- Carries a small slotted photo sensor beside a linear axis, on a ledge that runs the length of its base.
- The ledge's flat top lies between 48 and 59 mm from the axis's middle plane; beyond 60 there is nothing.
- The sensor's slot must stand 68 from that plane. Its two M3 clearance holes are 7 apart across the slot's line, 3.5 from its nose. With its plug it is 27.5 long, and its foot may stand up to 4 above the ledge.
- A jaw under the overhang pulls the plate down. It is 27 long, with M3 threads 8 either side of its middle, in rows 63 and 69.5 from the plane.
- Two sensors stand nose to nose at one place, 1 mm apart, facing opposite ways.
- The lead leaves behind the sensor and turns in toward the base.
- 1,500 a year, one kind for both directions.

One kind for both directions means a part that works either side up, so this is a flat plate with through holes and no countersinks or bends. Turned over, it faces the other way.

It is 52.75 × 26 mm. Across, it runs from 49 to 75 from the middle plane: 10 mm rest on the ledge and the overhang carries the sensor. Lengthwise it starts 0.25 mm ahead of the sensor's nose, so two plates fit nose to nose with 0.5 mm between them. The jaw's holes lie 31.5 and 47.5 from the line midway between the two noses, behind the sensor's plug, one in each row, with room for the lead to turn between the screws.

The thickness is 3 mm. That gives the sensor's two M3 screws six turns of thread in the plate itself, and keeps its foot under the 4 mm limit. Stainless 304 stays clean without a coating. The plate is cut by laser, then drilled and tapped.

CAD program (build123d, mm):

```python
"""Sensor plate. Turned over, it serves a sensor that faces the other way.

x = 0 lies midway between the noses of two facing sensors, 0.5 ahead of each; y = 0 is the axis's middle plane; z = 0 is the middle of the plate's thickness, 1.5 above the ledge.
"""

from build123d import *

CLEARANCE = {2.5: 2.9, 3: 3.4, 4: 4.5, 5: 5.5, 6: 6.6}
SENSOR_Y = -68
SENSOR_SCREW_X = 4
SENSOR_SCREW_PITCH = 7
SENSOR_PLATE_X, SENSOR_PLATE_Y, SENSOR_PLATE_T = (0.25, 53), (-75, -49), 3  # its thickness bears the M3 threads and the jaw's pull
JAW_X = 39.5
JAW_SCREW_X, JAW_SCREW_Y, HOOK_SCREW_Y = 8, -69.5, -63  # the 8 from the jaw's middle, the two rows from the axis's middle plane; the second row is close to where the jaw hooks into the base's side
UNDER = (Align.CENTER, Align.CENTER, Align.MAX)
SIDES = (-1, 1)


def hole(d, depth):
    Cylinder(d / 2, depth, align=UNDER, mode=Mode.SUBTRACT)


def span(xs, ys, mode=Mode.ADD):
    """A rectangle between two x and two y."""
    with Locations((sum(xs) / 2, sum(ys) / 2)):
        Rectangle(abs(xs[1] - xs[0]), abs(ys[1] - ys[0]), mode=mode)


SENSOR_SCREWS = [(SENSOR_SCREW_X, SENSOR_Y + side * SENSOR_SCREW_PITCH / 2) for side in SIDES]
JAW_SCREWS = [(JAW_X + JAW_SCREW_X, JAW_SCREW_Y), (JAW_X - JAW_SCREW_X, HOOK_SCREW_Y)]


def sensor_plate_outline():
    with BuildSketch() as outline:
        span(SENSOR_PLATE_X, SENSOR_PLATE_Y)
        fillet(outline.vertices(), 1)
    return outline.sketch


with BuildPart() as plate:
    extrude(sensor_plate_outline(), amount=SENSOR_PLATE_T / 2, both=True)
    with Locations(*[(x, y, SENSOR_PLATE_T / 2) for x, y in SENSOR_SCREWS]):
        hole(3, SENSOR_PLATE_T)
    with Locations(*[(x, y, SENSOR_PLATE_T / 2) for x, y in JAW_SCREWS]):
        hole(CLEARANCE[3], SENSOR_PLATE_T)

result = plate.part
```
